One block is to join the vacuum parts of a wafer aligner: supply, valve, vacuum sensor, filter, in that order. Datum: middle of its back face, x along the flow, z out from the sheet that it is mounted on; mm.

- Sheet behind: M3 threads at (-16.5,6.5) and (16.5,-6.5).
- Supply fitting at the -x end and filter at the +x end: M5 male threads 4 long, on y 0; the filter is 10 across.
- Valve on the front, centred at x -6, foot 14 x 16: ports ø1.6 at x -9 and -3, with O-rings in ø4.4 recesses in the valve; M2 threads at y ±6, for screws that enter 5 mm.
- Sensor on the front at x 8, M5 thread 4 long, hexagon 9.

Pressure is 41 kPa below atmosphere. Room: 50 x 24 x 20. The supply side and the wafer side may meet only through the valve. 300 a year.

The layout is a straight line, so a 42 x 20 x 16 block of 6061 with drilled passages is enough. Its milled front gives the valve's O-rings a flat face.

Two 3.3 mm galleries run in from the ends at mid-height, z 8, which keeps the 10 mm filter 3 mm clear of the sheet. The left one is 13 deep and reaches just past the port at x -9. The right one is 25 deep, passes under the sensor and ends just past the port at x -3. Some 2 mm of solid metal stays between the drill points, so only the valve joins the two sides.

The ports drop 8 mm from the front into the galleries. Each M5 port has 5.3 mm of thread for a 4 mm fitting, and the M2 threads are 5.7 deep for 5 mm of screw.

The mounting holes are 3.4 and sit in opposite corners, clear of valve and galleries. Front, sides and upright holes come from one set-up; the galleries are drilled in a jig.

The model, in FreeCAD:

```python
"""Manifold. Supply at -x, through the valve, past the gauge and out at +x; the ports are M5."""

import FreeCAD as App
import Part
from FreeCAD import Vector

PITCH = {2: 0.4, 2.5: 0.45, 3: 0.5, 4: 0.7, 5: 0.8}  # metric coarse threads
CLEAR = {2: 2.4, 2.5: 2.9, 3: 3.4, 4: 4.5, 5: 5.5}  # clearance holes
DRILL_POINT = 0.3  # length of a 118 degree point, in diameters
MANIFOLD_L = 42
MANIFOLD_W = 20
MANIFOLD_H = 16
MANIFOLD_HOLES = [(-16.5, 6.5), (16.5, -6.5)]
GALLERY_D, PORT_THREAD, VALVE_X, VALVE_PORT_D, VALVE_THREAD, GAUGE_X = 3.3, 5.3, -6, 1.6, 5.7, 8
VALVE_PORTS, VALVE_SCREWS = [(VALVE_X + k * 3, 0) for k in (-1, 1)], [(VALVE_X, k * 6) for k in (-1, 1)]
GALLERIES = [(-1, MANIFOLD_L / 2 + VALVE_PORTS[0][0] + 1), (1, MANIFOLD_L / 2 - VALVE_PORTS[1][0] + 1)]  # end, depth
DOWN = Vector(0, 0, -1)


def on(z, points):
    return [Vector(x, y, z) for x, y in points]


def drilled(shape, d, depth, point, direction=DOWN):
    return shape.cut(Part.makeCylinder(d / 2, depth, point, direction))


def core_depth(d, depth):
    """How deep the tap drill goes for a blind thread."""
    return round(depth + 1.7 * PITCH[d], 1)


def tapped(shape, d, depth, point, direction=DOWN):
    shape = drilled(shape, d, depth, point, direction)
    return drilled(shape, d - PITCH[d], core_depth(d, depth), point, direction)


part = Part.makeBox(MANIFOLD_L, MANIFOLD_W, MANIFOLD_H, Vector(-MANIFOLD_L / 2, -MANIFOLD_W / 2, 0))
for end, depth in GALLERIES:
    point = Vector(end * MANIFOLD_L / 2, 0, MANIFOLD_H / 2)
    inward = Vector(-end, 0, 0)
    part = tapped(part, 5, PORT_THREAD, point, inward)
    part = drilled(part, GALLERY_D, depth, point, inward)
    part = part.cut(Part.makeCone(GALLERY_D / 2, 0, DRILL_POINT * GALLERY_D, point + inward * depth, inward))
for point in on(MANIFOLD_H, VALVE_PORTS):
    part = drilled(part, VALVE_PORT_D, MANIFOLD_H / 2, point)
for point in on(MANIFOLD_H, [(GAUGE_X, 0)]):
    part = drilled(part, 5, PORT_THREAD, point)
    part = drilled(part, 5 - PITCH[5], MANIFOLD_H / 2, point)
for point in on(MANIFOLD_H, VALVE_SCREWS):
    part = tapped(part, 2, VALVE_THREAD, point)
for point in on(MANIFOLD_H, MANIFOLD_HOLES):
    part = drilled(part, CLEAR[3], MANIFOLD_H, point)

result = part.removeSplitter()
Part.show(result)
```
